Between a robot's cabinet and its base there is a gap all round, where the joining bolts would show. It needs a neat recessed band.

Heights are from the floor, x is forward from the middle.
- The base's top is at 345.5 and the cabinet's underside at 365. The band must carry neither.
- The cabinet's faces are at x -235 and 250, y ±210; the band stays at least 10 mm inside them.
- Two cross bars, 20 mm wide, lie at x -194 and 152. Their ends are at y ±195.5, with an M4 thread in each at height 357.5.
- A hose grommet inside reaches y -194 at x 0.
- Mop handles and shoes knock it: 25 N halfway between the bars.
- Wiped with disinfectant; white; 150 a year.

The bars' ends are the only fixings, so the band is a closed ring that they hold from inside. It measures 459 × 396 mm and is 18 mm high, which leaves 1 mm above the base and 0.5 mm below the cabinet. It touches neither.

Between the bars, 346 mm of strip stand free. Taken as hinged at both screws, 25 N gives 25 × 346/4 = 2,160 N mm. On a section of 18 × 2²/6 = 12 mm³ that is 180 MPa, which 2 mm mild steel bears. It can still touch the grommet, 2 mm inside; aluminium would bend three times as far.

The strip is laser-cut with its four 4.5 mm holes and rolled at four corners of R18. That radius ends at x -204, exactly where the rear bar begins, so the bar meets a flat wall. The ends are butt-welded in the middle of the front, and powder paint covers both faces and the seam.

The part in CadQuery (millimetres):

```python
"""Plinth."""

import cadquery as cq

WIDTH = 420
SHEET_T = 2
SEAM = 0.5
CAB_Z = 365
PLINTH_REAR, PLINTH_FRONT, PLINTH_W, PLINTH_R, PLINTH_H = -222, 237, 396, 18, 18
BEARER_X = (-194, 152)
BEARER_H = 15
BEARER_Z = CAB_Z - BEARER_H
CLEAR = {3: 3.4, 4: 4.5, 5: 5.5, 6: 6.6, 8: 9}  # ISO 273, medium

SIDE = "XZ"  # x, z; its normal points to the right side
PLINTH_SCREW_Z = BEARER_Z + BEARER_H / 2


def make_plinth():
    """A trim ring on the cross bars' ends, of steel to bear knocks. It stands clear of cabinet and base."""
    ring = (
        cq.Workplane("XY", origin=((PLINTH_REAR + PLINTH_FRONT) / 2, 0, CAB_Z - SEAM - PLINTH_H))
        .rect(PLINTH_FRONT - PLINTH_REAR, PLINTH_W)
        .extrude(PLINTH_H)
        .edges("|Z")
        .fillet(PLINTH_R)
        .faces("|Z")
        .shell(-SHEET_T)
    )
    seam = cq.Workplane("XY").box(WIDTH, 0.2, CAB_Z, centered=(False, True, False))  # butt seam, welded
    screws = (
        cq.Workplane(SIDE)
        .pushPoints([(x, PLINTH_SCREW_Z) for x in BEARER_X])
        .circle(CLEAR[4] / 2)
        .extrude(PLINTH_W, both=True)
    )
    return ring.cut(seam).cut(screws)


result = make_plinth()
```
